A balancing can full of springs hangs between two fixed journals and swings on them as a robot's arm moves. On each side of the can a block is needed to carry the bearing.

Requirements, measured from the can's axis:

- The can is a steel tube 203 mm across with a wall of about 5 mm; blocks may be welded to it.
- Each bearing is a sealed spherical plain bearing: outer ring 47 mm across and 18 mm wide, inner ring 22 mm wide. It goes in from outside and must be tight.
- The inner ring must be free to tilt by 0.2° and touch nothing.
- Both bearings must be in line, square to the can.
- Fixed walls stand 127 mm from the axis on each side. Out of each stands a journal: its shoulder, 60 mm across, ends 125.5 mm from the axis, and its end, 30 mm across, reaches in to 103.5 mm.
- Springs pull with up to 26 kN along the can, shared by both sides.
- 400 blocks a year.

Between the tube at 101.5 mm and the wall at 127 mm there are only 25.5 mm for a bearing 22 mm wide. So the block ends at 123 mm, which leaves 4 mm to the wall and 2.5 mm to the journal's shoulder, and the pocket uses nearly all of its height.

The pocket is 18 mm deep for the outer ring. Below it a recess of 42 mm, 2.5 mm deep, gives the inner ring 0.5 mm of room, and the journal's end 1 mm. One millimetre of block remains there at the thinnest place, lying on the tube's wall.

Each block takes 13 kN, which presses the pocket with 13,000 / (47 x 18) = 15 MPa. A block of 66 x 66 mm leaves 9.5 mm of metal beside the ring and four long edges for the weld.

S355 welds well to the tube. The block is milled with a hollow underside to the tube's radius. The pocket is bored only after welding, in line with its partner, because the heat would pull a finished bore out of line.

CAD program (FreeCAD, mm):

```python
"""Saddle."""

import FreeCAD as App
import Part
from FreeCAD import Vector

LEAD_IN = 1
CAN_OD = 203
SADDLE_SIDE, SADDLE_TOP = 66, 123

# GE30-UK-2RS: it takes no grease, and follows the journal as the springs bend the wall that holds it
SPHERICAL_OD = 47
SPHERICAL_WIDTH = 22  # of the inner ring
SPHERICAL_RING = 18  # width of the outer one, whose seat is tight by grip (M7)
SPHERICAL_GRIP = 0.02
SPHERICAL_ROOM = (SPHERICAL_WIDTH - SPHERICAL_RING) / 2 + 0.5


def saddle_blank():
    saddle = Part.makeBox(SADDLE_SIDE, SADDLE_SIDE, SADDLE_TOP, Vector(-SADDLE_SIDE / 2, -SADDLE_SIDE / 2, 0))
    # drawn towards -x, which keeps the cylinder's seam at its underside, clear of the saddle
    can = Part.makeCylinder(CAN_OD / 2, 2 * SADDLE_SIDE, Vector(SADDLE_SIDE, 0, 0), Vector(-1, 0, 0))
    return saddle.cut(can)


blank = saddle_blank()

seat_r = (SPHERICAL_OD - SPHERICAL_GRIP) / 2
seat_floor = SADDLE_TOP - SPHERICAL_RING
seat = Part.makeCylinder(seat_r, SPHERICAL_RING, Vector(0, 0, seat_floor))
lead = Part.makeCone(seat_r, seat_r + LEAD_IN, LEAD_IN, Vector(0, 0, SADDLE_TOP - LEAD_IN))
room = Part.makeCylinder((SPHERICAL_OD - 5) / 2, SPHERICAL_ROOM, Vector(0, 0, seat_floor - SPHERICAL_ROOM))

result = blank.cut(seat).cut(lead).cut(room)
Part.show(result)
```
